This is the front of a hot-swap drive tray, in a bay 106 mm wide at 28 mm row pitch; air must pass through it. From the tray's middle and the face's rear rim: the tray's sheet front lies 15 mm behind, with 2.2 mm tapping screws at -31 and +22.5 mm. An ejector lever turns on an upright 2 mm grooved pin at -46.5 mm, 3 mm behind. It fills the face's left end up to -30.5 mm, then narrows to a 9.8 mm high arm ending at +29 mm. At 50 degrees open its 12.4 mm high web must stop at -42 mm, 10.6 mm behind, against a 40 N pull 75.5 mm from the pin. A torsion spring on the pin needs a fixed seat. Beyond the arm an 8 mm high button slides 2 mm right, against a 4 mm coil spring reaching from +33 to +50.2 mm, its axis 4.4 mm behind. Lamps shine at +49 mm, ±6.6 mm high. 24,000 a year.

So many seats in one small piece, 24,000 times a year, call for moulding. I use flame-retardant PBT with 30 % glass for stiffness at the pin and the stop.

The lever's stop is loaded hard: 40 x 75.5 / 7.6 gives about 400 N. A 1.8 mm rib takes it, and two braces behind the rib, where the lever's web bears, lead it to the rib of the first screw boss. This needs a test. So do the pin holes and screws, since a lever pulled with 40 N on a jammed tray loads the pin with nearly 500 N. A notch in the stop rib seats the torsion spring's fixed leg.

The face is a hollow, sloped shell, 103.5 x 26 mm, cut out round the lever with 0.3 mm clearance. Triangular holes let the air through and smaller ones show the lamps. A 1.6 mm skirt reaches back to the tray. Its pin holes are 1.98 mm, and two side cores form them. The 2 mm pin holds by its grooves, which bite in the plastic; the 0.02 mm alone is less than moulded holes vary. Bosses of 4.8 mm have 1.9 mm pilots for the screws. Ribs and skirt have 0.6 degrees of draft.

CAD program (CadQuery, mm):

```python
"""Tray bezel."""

from math import radians, sin, tan
import cadquery as cq

SIDES = (-1, 1)
BARB_SLOT = (9.2, 13.5)
FACE_W, FACE_H, CREST_W, CREST_H, FACE_D, LAND = 103.5, 26, 82.6, 12.2, 6.5, 0.8
WALL, SKIRT_T, BEZEL_D, DRAFT = 2, 1.6, 15, 0.6
HOLLOW = ((94.4, 20.8), (80.6, 10.4))  # inside of the face: at its rim, under its crest
ARM_H, ARM_ROOT, ARM_NECK, ARM_TIP, GAP = 4.9, -30.5, -18, 29, 0.3
LATTICE_PITCH = 9.3
PIVOT = (-46.5, 3)
PIN_D = 2
LEVER_STOP = 50
BARB_Y_FRONT = BARB_SLOT[0] + 0.2
WEB_X, WEB_END = (-51.5, -49.3), BARB_Y_FRONT + WALL
WEB_CORNER = (
    cq.Location((PIVOT[0], PIVOT[1], 0), (0, 0, 1), -LEVER_STOP)
    * cq.Location((WEB_X[1] - WEB_END * sin(radians(DRAFT)) - PIVOT[0], WEB_END - PIVOT[1], 0))
).toTuple()[0]
STOP_X, STOP_T, NOTCH_Y, NOTCH_H = WEB_CORNER[0] - WEB_CORNER[1] * sin(radians(DRAFT)), 1.8, 6.1, 2.6  # the rib that stops the open lever
SHOULDER_CUT = [(PIVOT[0] - 0.1, 0), (-49.8, 2.4)]  # room for the open lever
NOSE = [(25.3, 0.8), (27.5, 2.7), (31, 4)]
BUTTON_END = 38.3
BUTTON_TRAVEL = 2
BOSS_X, BOSS_D, PILOT_D = (-31, 22.5), 4.8, 1.9


def facing_back(y):
    """A workplane across the Y axis that looks along +Y, with its x along X."""
    return cq.Workplane(cq.Plane((0, y, 0), (1, 0, 0), (0, 1, 0)))


def outlines(plane, polygons):
    for points in polygons:
        plane = plane.polyline(points).close()
    return plane


def side_bars(x0, x1, z0, z1, depth):
    """A drafted bar on each side of the middle, from the rim of the face backwards."""
    return (
        facing_back(0)
        .pushPoints([((x0 + x1) / 2, s * (z0 + z1) / 2) for s in SIDES])
        .rect(x1 - x0, z1 - z0)
        .extrude(depth, taper=DRAFT)
    )


def mirrored(half):
    """An outline from its upper half."""
    return [*half, *[(u, -v) for u, v in reversed(half)]]


def tray_face():
    slopes = (
        cq.Workplane("XZ", origin=(0, -LAND, 0))
        .rect(FACE_W, FACE_H)
        .workplane(offset=FACE_D - LAND)
        .rect(CREST_W, CREST_H)
        .loft(ruled=True)
    )
    return slopes.union(cq.Workplane("XZ").rect(FACE_W, FACE_H).extrude(LAND))


def tray_hollow():
    return (
        cq.Workplane("XZ")
        .rect(*HOLLOW[0])
        .workplane(offset=FACE_D - WALL)
        .rect(*HOLLOW[1])
        .loft(ruled=True)
    )


def lever_outline(gap=0):
    return mirrored([(-FACE_W, FACE_H / 2 + gap), (ARM_ROOT + gap / 2, FACE_H / 2 + gap), (ARM_NECK + gap / 2, ARM_H + gap), (ARM_TIP + gap, ARM_H + gap)])


def lattice(indices, start, low, high, width):
    """Triangles that point in and out by turns, above and below the middle."""
    triangles = []
    for i in indices:
        x, (base, tip) = start + i * LATTICE_PITCH, (high, low) if i % 2 == 0 else (low, high)
        for s in SIDES:
            triangles.append([(x - width / 2, s * base), (x + width / 2, s * base), (x, s * tip)])
    return triangles


half, end = FACE_H / 2, FACE_W / 2
bezel = tray_face().cut(tray_hollow())

# openings for the lever and its button
button_end = BUTTON_END + BUTTON_TRAVEL
bezel = bezel.cut(cq.Workplane("XZ").polyline(lever_outline(GAP)).close().extrude(FACE_D))
bezel = bezel.cut(
    cq.Workplane("XZ")
    .center((ARM_TIP + button_end) / 2, 0)
    .rect(button_end - ARM_TIP, 2 * (NOSE[-1][1] + GAP))
    .extrude(FACE_D)
)

# lattice and lamp windows
windows = lattice(range(6), -17, 8.1, 10.9, 8)
windows += [[(45.6, s * 5.2), (49.9, s * 5.2), (49.9, s * 8.6)] for s in SIDES]
bezel = bezel.cut(outlines(facing_back(-FACE_D), windows).extrude(FACE_D, taper=DRAFT))

# gussets that tie the second boss's rib to the slopes
gussets = (
    facing_back(WALL - FACE_D)
    .center(BOSS_X[1], 0)
    .rect(1.6, FACE_H)
    .extrude(FACE_D - WALL, taper=DRAFT)
    .intersect(tray_hollow())
    .cut(
        facing_back(WALL - FACE_D)
        .center(ARM_TIP / 2, 0)
        .rect(ARM_TIP, 2 * (ARM_H + GAP))
        .extrude(FACE_D - WALL, taper=DRAFT)
    )
)
bezel = bezel.union(gussets)

# marks sunk into the slopes of the tray's face
marks = lattice([6], -17, 9.7, 10.9, 8)
marks += [[(45.2, s * 3.9), (49.9, s * 3.9), (49.9, s * 0.8)] for s in SIDES]
stamps = outlines(cq.Workplane("XZ"), marks).extrude(FACE_D)
bezel = bezel.cut(stamps.cut(tray_face().translate((0, 0.6, 0))))

# skirt
bezel = bezel.union(side_bars(SHOULDER_CUT[1][0], end, half - SKIRT_T, half, BEZEL_D))

# ribs of the bosses
bezel = bezel.union(
    facing_back(0)
    .pushPoints([(x, 0) for x in BOSS_X])
    .rect(1.4, FACE_H - 2)
    .extrude(BEZEL_D, taper=DRAFT)
)

# the lever's stop, braced against the first boss's rib
bezel = bezel.union(
    facing_back(0)
    .center(STOP_X + STOP_T / 2, 0)
    .rect(STOP_T, FACE_H - 2)
    .extrude(BEZEL_D, taper=DRAFT)
)
bezel = bezel.union(side_bars(STOP_X + 1, BOSS_X[0], 4.2, 5.6, BEZEL_D))

# seat of the spring's fixed leg
spread = NOTCH_Y * tan(radians(DRAFT))
bezel = bezel.cut(
    facing_back(0)
    .center(STOP_X + STOP_T / 2, 0)
    .rect(STOP_T + 2 + 2 * spread, 2 * (NOTCH_H + spread))
    .extrude(NOTCH_Y, taper=DRAFT)
)

# bosses
bezel = bezel.union(
    facing_back(0)
    .pushPoints([(x, 0) for x in BOSS_X])
    .circle(BOSS_D / 2)
    .extrude(BEZEL_D, taper=DRAFT)
)

# end wall and the spring's cradle
bezel = bezel.union(
    facing_back(0)
    .center(end - SKIRT_T / 2, 0)
    .rect(SKIRT_T, FACE_H - 2)
    .extrude(7, taper=DRAFT)
)
bezel = bezel.union(side_bars(47.4, end - 1, 2.2, 3.5, 7))

# pilot holes
bezel = bezel.cut(
    cq.Workplane("XZ", origin=(0, BEZEL_D, 0))
    .pushPoints([(x, 0) for x in BOSS_X])
    .circle(PILOT_D / 2)
    .extrude(BEZEL_D, taper=DRAFT)
)

# shoulders and pivot holes
bezel = bezel.cut(
    cq.Workplane("XY")
    .polyline([*SHOULDER_CUT, (-end, SHOULDER_CUT[1][1]), (-end, 0)])
    .close()
    .extrude(half, both=True)
)
bezel = bezel.cut(
    cq.Workplane("XY")
    .center(*PIVOT)
    .circle((PIN_D - 0.02) / 2)
    .extrude(half, both=True)
)

result = bezel
```
